Inside the sloping rear leg of a rollator, the brake wire leaves its sheath and goes on down to the brake arm. A spring pushes that arm back. This part supports both. Datum: a 3.5 mm tapping screw through the middle of the leg's front wall.

- Leg bore 20 × 36 mm, 6 mm corners. The part is pushed up from the foot.
- Sheath 4 mm in diameter, coming from above, 10 mm behind the leg's centreline. It presses down with about 90 N when the brake is on.
- Wire 1.2 mm, continuing on the same line.
- Spring 10 mm ahead of the centreline, 8 mm outside and 6 mm inside. Its upper end is 6 mm below the screw, and it is 24 mm long when fitted.
- The brake arm squeezes the spring by up to 6 mm.
- Water and dirt can enter from below. 120,000 a year.

Sheath and spring push in opposite directions close together, so one plug across the leg can take both, with a single screw to hold it. It is 19.7 × 35.7 mm, which leaves 0.15 mm a side for pushing it up the leg, and 12 mm high.

PA6-GF30 does not corrode and moulds all the seats at once. The plug is cored from above to a 3 mm floor and 2 mm walls. Two solid bosses remain, one round the sheath and one for the screw, whose pilot hole opens toward the front wall.

The sheath drops 8 mm into a 4.8 mm socket and rests on a 4 mm floor with a 2 mm hole, so the wire passes and the sheath cannot.

Below, a 5.4 mm peg guides the spring from inside. It is 14 mm long, so 10 mm of the fitted length stays free and the arm's 6 mm of movement does not reach it.

CAD program (CadQuery, mm):

```python
"""Spring seat. The origin is on the leg's centreline at the plug's underside, 6 mm below the screw; y points to the front wall, z up the leg."""

import math

import cadquery as cq

DRAFT = 1
WALL = 2
LEG = (24, 40, 8)
WIRE_GROOVE = 2
SHEATH_D = 4
BRAKE_SPRING = 10
BRAKE_WIRE = 10
PLUG_H = 12
LEG_BORE = (LEG[0] - 2 * WALL, LEG[1] - 2 * WALL, LEG[2] - WALL)
IN_LEG = (LEG_BORE[0] - 0.3, LEG_BORE[1] - 0.3, LEG_BORE[2])  # what is pushed into the leg
ROOM_FLOOR = 3


def rounded(width, height, radius):
    """A rectangle with rounded corners."""
    return cq.Sketch().rect(width, height).vertices().fillet(radius)


# the plug, with the peg for the spring below it
seat = cq.Workplane("XY").placeSketch(rounded(*IN_LEG)).extrude(PLUG_H, taper=0.6)
peg = cq.Workplane("XY").center(0, BRAKE_SPRING).circle(2.7).extrude(-14, taper=DRAFT)
seat = seat.union(peg)

# the room in the plug, around two islands that are wider at the floor
depth = PLUG_H - ROOM_FLOOR
spread = depth * math.tan(math.radians(DRAFT))
room = (
    cq.Workplane("XY", origin=(0, 0, PLUG_H))
    .placeSketch(rounded(IN_LEG[0] - 4, IN_LEG[1] - 4, IN_LEG[2] - 2))
    .extrude(-depth, taper=DRAFT)
)
wire_island = (
    cq.Workplane("XY", origin=(0, -BRAKE_WIRE - 3, ROOM_FLOOR))
    .placeSketch(rounded(9 + 2 * spread, 15 + 2 * spread, 4 + spread))
    .extrude(depth, taper=DRAFT)
)
pilot_island = (
    cq.Workplane("XY", origin=(0, 14, ROOM_FLOOR))
    .rect(7 + 2 * spread, 20 + 2 * spread)
    .extrude(depth, taper=DRAFT)
)
seat = seat.cut(room.cut(wire_island).cut(pilot_island))

# the brake wire and its sheath
wire = cq.Workplane("XY").center(0, -BRAKE_WIRE).circle(WIRE_GROOVE / 2).extrude(PLUG_H)
sheath = (
    cq.Workplane("XY", origin=(0, -BRAKE_WIRE, PLUG_H))
    .circle(SHEATH_D / 2 + 0.4)
    .extrude(4 - PLUG_H, taper=DRAFT)
)
seat = seat.cut(wire).cut(sheath)

# the pilot hole, wider towards the outside
pilot = (
    cq.Workplane("ZX", origin=(0, LEG[1] / 2 - 14, PLUG_H / 2))
    .circle(1.4)
    .extrude(14, taper=-0.6)
)
seat = seat.cut(pilot)

result = seat
```
